Two insulated brake leads, 1.5 mm in diameter each, lie side by side on top of a plastic hood on a motor's flank and must be gripped so that a tug does not reach the coil. The hood's top face is 24 mm wide and 6.5 mm deep, measured out from the motor. In its middle runs a groove for the leads, 3.4 mm wide and 0.6 mm deep, and 7.4 mm to each side of centre is a hole 5.3 mm deep for a 2.2 x 6.5 mm tapping screw. The leads come from a 6 mm hole in the motor whose upper edge rises 2 mm above the hood, and that edge should be covered too. The part must insulate and meet flame class V-0. Build rate: 2,000 a year.

This is a small bridge over two leads, held by a screw on each side. I mould it in glass-filled PBT V0, which insulates and stays stiff between the screws.

The grip comes from the groove. It is 3.4 mm wide and 0.6 mm deep, the same as the one below, so together they leave 1.2 mm for leads of 1.5 mm. The insulation is squeezed by 0.3 mm, a fifth of its diameter, once the clamp lies flat on the hood. The flat faces stop the screws from crushing the leads further.

A thickness of 2 mm just reaches the upper edge of the motor's hole, and leaves 4.5 mm of each screw for the hood. The outline is 20 x 6.5 mm, as deep as the hood, with 2.4 mm holes for the screws.

The mould parts at the underside. One core forms the groove and both holes, and the edges have 1 degree of draft, so no slide is needed.

CAD program (CadQuery, mm):

```python
"""Lead clamp. Holds the two brake leads on the hood."""

import cadquery as cq

HOOD_DEPTH = 6.5
HOOD_CLAMP_W = 20
HOOD_CLAMP_T = 2
HOOD_CLAMP_SCREW_Y = 7.4
LEAD_D = 1.5
CLAMP_SCREWS = [(s * HOOD_CLAMP_SCREW_Y, HOOD_DEPTH / 2) for s in (-1, 1)]
LEAD_NOTCH = (2 * LEAD_D + 0.4, 0.8 * LEAD_D)  # squeezes the two brake leads

outline = cq.Sketch().rect(HOOD_CLAMP_W, HOOD_DEPTH).vertices().fillet(1)

clamp = (
    cq.Workplane("XY")
    .placeSketch(outline)
    .extrude(HOOD_CLAMP_T, taper=1)
    .cut(cq.Workplane("XY").box(LEAD_NOTCH[0], HOOD_DEPTH, LEAD_NOTCH[1]))
    .faces(">Z")
    .workplane(origin=(0, 0, 0))
    .pushPoints([(x, 0) for x, _ in CLAMP_SCREWS])
    .hole(2 * 1.2)
)

result = clamp
```
